Two distribution boards at 346 V hang under the flat deck of a cargo multicopter, and this housing encloses them against rain and fingers. Measure from the deck's centre and underside. The boards fill a 270 mm square, with their lower faces 12 mm down and terminals 11 mm beyond that. Every terminal and fuse must be reachable from below through a separate flat hatch, 300 mm square, whose M3 screws sit at (-144, -144), (-48, -144) and (48, -144), repeated each quarter turn. The deck has M3 threads at (±120, -174), likewise repeated. Each of the four sides takes four M25 cable glands for leads up to 12 mm thick, at -76, -32, 16 and 66 mm from its middle (positive to the right, seen from outside), with 8 mm threads and 30 mm lock nuts inside. Yearly need: 50.

The glands set the size. A 30 mm lock nut is 17.3 mm from centre to corner, so the gland line sits 19 mm above the housing's underside and the nuts clear the 1 mm floor by 0.7 mm. With 25 mm from there up to the deck, the housing is 44 mm deep. Walls 165 mm from the centre leave 29 mm between board and wall. The gland threads take 7 mm of that, and the other 22 mm is too short for a 12 mm lead to turn in, so the leads run on and turn below the terminals, which end 21 mm above the housing's underside.

It is laser-cut and folded from 1 mm 5052-H32, since the housing carries only itself and its leads. The walls end in 16 mm lips turned outward, so its screws go in from below, outside the closed space.

Folding alone wouldn't keep rain out: it leaves the four upright corners open by 1.4 mm, widening to 4.2 mm under the deck, and bare lips don't seal against the deck. So each corner is filled from floor to lip with neutral-cure silicone of the alkoxy kind, which doesn't corrode aluminium or copper; the oxime kind can attack copper. A bead of it runs round the lips, between wall and screws, and across the filled corners, and the housing is screwed to the deck while the bead is wet. Taking the housing off again means cutting the bead, but terminals and fuses are reached through the hatch.

The floor is mostly opening: 276 mm square, larger than the boards' 270 mm, so a driver reaches every terminal. The rim that remains carries twelve pressed-in M3 nuts and gives a hatch seal a flat face. Gland holes are 25.5 mm.

The part in CadQuery (millimetres):

```python
"""Bay. Closes the high-voltage boards in under the deck; z = 0 is the underside of its floor, and the deck's underside lies at z = 44"""

import cadquery as cq

M3 = 3.4
CLINCH_HOLE = 4.2
BAY_SIDE, BAY_H, BAY_LIP, SKIN = 330, 44, 16, 1
BAY_SCREWS = [(x, -174) for x in (-120, 120)]
HATCH_OPENING = 276
HATCH_SCREWS = [(x, -144) for x in (-144, -48, 48)]
LEAD_Y, AUX_PORT, SIGNAL_PORT, POWER_PORT, BAY_PORT_Z = -76, -32, 16, 66, 19  # along each wall
GLAND_D = 25


def quarters(*points):
    """Points repeated at each quarter turn about z."""
    return [p for x, y in points for p in ((x, y), (-y, x), (-x, -y), (y, -x))]


def upstand(plane, sheet, high, lip):
    """Section of a folded wall whose outer face is x = 0, with a lip turned outward; the inner radius is one thickness."""
    return (
        cq.Workplane(plane)
        .moveTo(-3 * sheet, 0)
        .lineTo(-2 * sheet, 0)
        .tangentArcPoint((2 * sheet, 2 * sheet))
        .lineTo(0, high - 2 * sheet)
        .tangentArcPoint((sheet, sheet))
        .lineTo(lip, high - sheet)
        .lineTo(lip, high)
        .lineTo(sheet, high)
        .tangentArcPoint((-2 * sheet, -2 * sheet))
        .lineTo(-sheet, 2 * sheet)
        .tangentArcPoint((-sheet, -sheet))
        .lineTo(-3 * sheet, sheet)
        .close()
    )


half, flat = BAY_SIDE / 2, BAY_SIDE - 4 * SKIN

wall_plane = cq.Plane(origin=(flat / 2, -half, 0), xDir=(0, -1, 0), normal=(-1, 0, 0))
ports = (
    cq.Workplane("XZ", origin=(0, -half, 0))
    .pushPoints([(x, BAY_PORT_Z) for x in (LEAD_Y, AUX_PORT, SIGNAL_PORT, POWER_PORT)])
    .circle(GLAND_D / 2 + 0.25)
    .extrude(-SKIN)
)
screws = (
    cq.Workplane("XY", origin=(0, 0, BAY_H))
    .pushPoints(BAY_SCREWS)
    .circle(M3 / 2)
    .extrude(-SKIN)
)
wall = upstand(wall_plane, SKIN, BAY_H, BAY_LIP).extrude(flat).cut(ports).cut(screws)

hatch = (
    cq.Workplane("XY")
    .box(HATCH_OPENING, HATCH_OPENING, SKIN, centered=(True, True, False))
    .edges("|Z")
    .fillet(3)
)
clinch_holes = (
    cq.Workplane("XY")
    .pushPoints(quarters(*HATCH_SCREWS))
    .circle(CLINCH_HOLE / 2)  # M3 clinch nuts
    .extrude(SKIN)
)

bay = cq.Workplane("XY").box(flat, flat, SKIN, centered=(True, True, False))
for side in range(4):
    bay = bay.union(wall.rotate((0, 0, 0), (0, 0, 1), 90 * side))  # silicone fills the corners between the walls
bay = bay.cut(hatch).cut(clinch_holes)

result = bay
```
